Sixty times a year we need a carrier for a 190 g slip ring and three cable sockets under the spindle of a rate table. It hangs from three M3 posts, 66.5 mm from the axis at 30°, 150° and 270°; their ends are the datum plane. A locknut turns 1 mm above that plane, and a cover lies 12.5 mm below it. The slip ring's 32 mm body passes upward; its 50 mm flange takes three M3 screws on a 42 mm circle, at 90°, 210° and 330°. The sockets, 8 mm high, hang at 90°, 195° and 345°, each by two M3 screws at 31 and 57 mm radius. A 5 mm motor lead comes down at 45°, 70 mm out. Fingers must reach a plug at 310°, 63 mm out. The whole unit is lowered through a 144 mm opening, and loose leads below must not touch the turning parts.

Height is scarce: 12.5 mm below the posts, of which the sockets take 8. A flat 3 mm plate leaves 1.5 mm over the cover and still gives an M3 thread six turns, so the screws of slip ring and sockets go straight into it without nuts. Laser-cut 5052 needs no press tool, and the holes are tapped in a jig.

I make it a 122 mm disc instead of three bare arms, because it then also screens the leads from the locknut above. Only three lugs, 9 mm wide, reach out to the posts. Their tips lie on a 142 mm circle and pass the 144 mm opening. Between them the disc's edge stays 6 mm inside the motor lead.

A round bite of 28 mm at 306° lets fingers reach the plug. The central hole is 32.4 mm, which clears the slip ring's body; its three screws fix its place.

CAD program (build123d, mm):

```python
"""Slip ring bracket, the way up it hangs: its lower face is z = 0, and the posts' ends, the datum plane, are at z = 3. SCALE_Z and SPIDER_Z are heights in the machine, and don't shift the part."""

import math
from build123d import *

def polar(radius, angle):
    return (radius * math.cos(math.radians(angle)), radius * math.sin(math.radians(angle)))


def bolt_circle(diameter, count, start=0):
    return [polar(diameter / 2, start + k * 360 / count) for k in range(count)]


PITCH = {2: 0.4, 3: 0.5, 4: 0.7, 5: 0.8, 6: 1}  # ISO metric coarse
CLEAR = {2: 2.4, 3: 3.4, 4: 4.5, 5: 5.5, 6: 6.6}  # ISO 273 medium
RUN_OUT = 2  # pitches of core hole under a blind thread
COUPLER_HOLES = [(-13, 0), (13, 0)]
SLIP_D = 32
SLIP_SCREWS = bolt_circle(42, 3, 90)
SCALE_Z = 27
POSTS, POST_H, SPIDER_T, SHELF_D, SPIDER_ARM = bolt_circle(133, 3, 30), 12, 3, 122, 9
SPIDER_Z = SCALE_Z - POST_H - SPIDER_T
SHELF_NOTCH, SHELF_NOTCH_D = polar(68, 306), 28  # a finger's way to the read head's plug
SHELF_SOCKET_R, SHELF_SOCKETS = 44, ((90, 180), (195, 180), (345, 0))  # place and turn: azimuth motor, the slip ring's power ways, its signal ways
FLIP = Rot(180, 0, 0)
DOWN = (Align.CENTER, Align.CENTER, Align.MAX)
SHELF = [Rot(0, 0, angle) * Pos(SHELF_SOCKET_R, 0, SPIDER_Z) * Rot(0, 0, spin) * FLIP for angle, spin in SHELF_SOCKETS]


def over(points, z=0, frame=Location()):
    """Places on a face that looks along +z."""
    return [frame * Pos(x, y, z) for x, y in points]


def flat(places):
    return [(place.position.X, place.position.Y) for place in places]


SHELF_TAPS = [point for socket in SHELF for point in flat(over(COUPLER_HOLES, 0, socket))]


def drilled(places, d, depth):
    with Locations(*places):
        Cylinder(d / 2, depth, align=DOWN, mode=Mode.SUBTRACT)


def tapped(places, m, depth, blind=True):
    drilled(places, m, depth)
    if blind:
        drilled(places, round(m - PITCH[m], 1), depth + RUN_OUT * PITCH[m])


with BuildPart() as bracket:
    with BuildSketch() as plan:
        Circle(SHELF_D / 2)
        for post in POSTS:
            SlotCenterPoint((post[0] / 2, post[1] / 2), post, SPIDER_ARM)
        with Locations(SHELF_NOTCH):
            Circle(SHELF_NOTCH_D / 2, mode=Mode.SUBTRACT)
        fillet([v for v in plan.vertices() if abs(Vector(v).length - SHELF_D / 2) < 0.01 and abs(v.Y) > 0.01], 4)
        Circle(SLIP_D / 2 + 0.2, mode=Mode.SUBTRACT)
    extrude(amount=SPIDER_T)
    drilled(over(POSTS, SPIDER_T), CLEAR[3], SPIDER_T)
    tapped(over(SLIP_SCREWS + SHELF_TAPS, SPIDER_T), 3, SPIDER_T, blind=False)

result = bracket.part
```
